This foot closes the underside of a desktop robot's hollow pedestal, carries two circuit boards inside it and bolts to the user's bench; 150 are needed a year. From the foot's centre, the pedestal is 84 mm wide in x and 120 mm long in y with ends curved to R58, and has M4 threads 9 mm deep on a 64 mm square and Ø4 dowel holes at (−34.5, −40.5) and (34.5, 40.5); the boards take M2.5 threads on 39 × 89 mm, and on 53 × 23 mm centred at y = 10; the bench has M5 threads on 72 × 108 mm and Ø4 pins at (0, ±55). The arm tilts the foot with up to 12 N m indoors, it must return to the same place after removal with the pedestal still on, nothing may stand below the bench face, and 100 × 140 mm of bench is free.

I mill it from 6061 plate, because it needs counterbores and accurate dowel holes, and paint it.

- **Outline:** a plain 84 × 120 mm rectangle with R3 corners. The pedestal's curved ends leave the corners bare, so the bench screws are reached from above. The centres of their Ø5.5 holes lie 5.2 mm from the pedestal's face, just enough for a Ø10 washer.
- **Thickness:** 10 mm. The M4 heads sink 4.2 mm into the underside and keep 5.8 mm of metal above them. Tilting about a long edge pulls 12 / 0.078 = 154 N at the far holes, which is little for this plate.
- **Location:** the pedestal's dowels press into Ø3.98 holes. The bench pins slide into Ø4.02 holes 110 mm apart, so the foot lifts off and returns to its place.
- **Boards:** eight M2.5 threads go right through, which makes them easy to tap.

The part in CadQuery (millimetres):

```python
"""Base flange."""

import cadquery as cq

CLEAR = {2: 2.4, 2.5: 2.9, 3: 3.4, 4: 4.5, 5: 5.5}
COUNTERBORE = {2: 4.3, 2.5: 5, 3: 6, 4: 8}
HEAD_SINK = 0.2
PRESS = 0.02
SLIP = 0.02
BIG_DOWEL_D = 4
PED_W = 84
PED_L = 120
BASE_T, BASE_CORNER_R = 10, 3
BENCH_HOLES = (72, 108)
TIE_PITCH = 64
BASE_DOWEL, BENCH_DOWEL_Y = (34.5, 40.5), 55
BOARD_EDGE = 3.5
DRIVER_BOARD, POWER_BOARD = (60, 30), (46, 96)
SHOULDER_DRIVER_Y = 10


def grid(w, h, x=0, y=0):
    return [(x + i * w / 2, y + j * h / 2) for i, j in ((-1, -1), (1, -1), (1, 1), (-1, 1))]


def board_holes(size, x=0, y=0):
    return grid(size[0] - 2 * BOARD_EDGE, size[1] - 2 * BOARD_EDGE, x, y)


TIES = grid(TIE_PITCH, TIE_PITCH)
BASE_DOWELS = [(side * BASE_DOWEL[0], side * BASE_DOWEL[1]) for side in (-1, 1)]
BENCH_DOWELS = [(0, -BENCH_DOWEL_Y), (0, BENCH_DOWEL_Y)]
POWER_SCREWS, STANDOFFS = board_holes(POWER_BOARD), board_holes(DRIVER_BOARD, 0, SHOULDER_DRIVER_Y)

flange = (
    cq.Workplane("XY")
    .box(PED_W, PED_L, BASE_T, centered=(True, True, False))
    .edges("|Z")
    .fillet(BASE_CORNER_R)
    .faces(">Z")
    .workplane(origin=(0, 0, BASE_T))
    .pushPoints(grid(*BENCH_HOLES))
    .hole(CLEAR[5])
    .faces("<Z")
    .workplane(origin=(0, 0, 0))
    .pushPoints(TIES)
    .cboreHole(CLEAR[4], COUNTERBORE[4], 4 + HEAD_SINK)
    .faces(">Z")
    .workplane(origin=(0, 0, BASE_T))
    .pushPoints(BASE_DOWELS)
    .hole(BIG_DOWEL_D - PRESS)
    .pushPoints(BENCH_DOWELS)
    .hole(BIG_DOWEL_D + SLIP)  # for two pins in the bench, so that taught points outlast a removal
    .pushPoints(POWER_SCREWS + STANDOFFS)
    .hole(2.5)
)

result = flange
```
